In a surge cartridge this conductor links a varistor's contact pad to a plug blade, and must spring off the pad when their solder melts at 138 °C, to let a shutter pass. From the pad's centre and face: the pad is 5.5 mm across and flush with a plastic web; the blade's face, square to the web, is 27.7 mm away, 5.4 mm wide from 0.5 to 5.9 mm behind the pad's face, and free for soldering from 5 mm above that centre to a plastic tunnel 5 mm below. The waiting shutter is 1 mm thick, runs 0.1 mm off the web, has a 30° wedge edge 3.9 mm from the pad's centre and leans on the conductor with about 2 N, while a cover leaves 4.7 mm in front of the web; surges reach 40 kA (8/20 µs) at up to +70 °C, with 300,000 needed a year.

One piece has to be both conductor and spring, so it is phosphor bronze strip, formed on a multi-slide and tinned. At 10 × 0.5 mm it has 5 mm². A surge of (40 kA)² × 14 µs = 22,000 A²s warms that by about 30 K, to 100 °C at worst, well below the solder's 138 °C.

The root is bent so that the free foot would stand about 3 mm off the pad, more than the shutter needs. Holding it down takes 3EI/L³ × 3 mm, about 5 N at 27.7 mm. The waiting shutter's 2 N, through its 30° wedge, lift the foot with up to 2 N / tan 30° = 3.5 N more. Together that is 8.5 N, which loads the solder with a mean of only 0.4 MPa.

Behind the foot the leaf steps up 1.5 mm, which leaves 0.4 mm over the waiting shutter. The step slopes at 30°, like the shutter's wedge, so the wedge helps to lift the foot. The root turns back flat on the blade, and its lower edge stands on the tunnel, which takes the pull of unplugging.

The model, in CadQuery:

```python
"""Bridge. A leaf spring, soldered down on the pad; when the solder melts its foot lifts and lets the shutter pass.
Drawn as it sits when soldered down; it is formed with its root further open, so that the free foot stands 3 off the pad.
The pad's centre and face lie at x 3.2, y -8, z 0; X points away from the web, Y towards the blade and Z up."""

from math import radians, tan
import cadquery as cq

LEAF_T = 0.5
LEAF_R = 1
BLADE_T = 1
BLADE_Y = 19.2
SHANK_W = 5.4
WEB_X = 2
WEB_T = 1.2
FACE_X = WEB_X + WEB_T
PAD = (-8, 34)
TAB_W = 10
TAB_Y = BLADE_Y + (BLADE_T + LEAF_T) / 2
JOGGLE, JOGGLE_Y, WEDGE, TOE = 1.5, -5.1, 30, 3
foot_x, heel_y = FACE_X + LEAF_T / 2, JOGGLE_Y - LEAF_T / 2 * tan(radians(WEDGE / 2))
BRIDGE_LINE = [(foot_x, PAD[0] - TOE), (foot_x, heel_y), (foot_x + JOGGLE, heel_y + JOGGLE / tan(radians(WEDGE))),
               (foot_x + JOGGLE, TAB_Y), (-SHANK_W / 2, TAB_Y)]


def bent(line, thickness, radius, width):
    """A strip that is bent along its middle line."""
    path = cq.Wire.makePolygon([cq.Vector(x, y, 0) for x, y in line]).fillet(radius + thickness / 2)
    start = cq.Plane(origin=(*line[0], 0), xDir=(0, 0, 1), normal=path.tangentAt(0))
    return cq.Workplane(start).rect(width, thickness).sweep(path)


result = (
    bent(BRIDGE_LINE, LEAF_T, LEAF_R, TAB_W)
    .faces("<Y").edges("|X").chamfer(TOE)
)
```
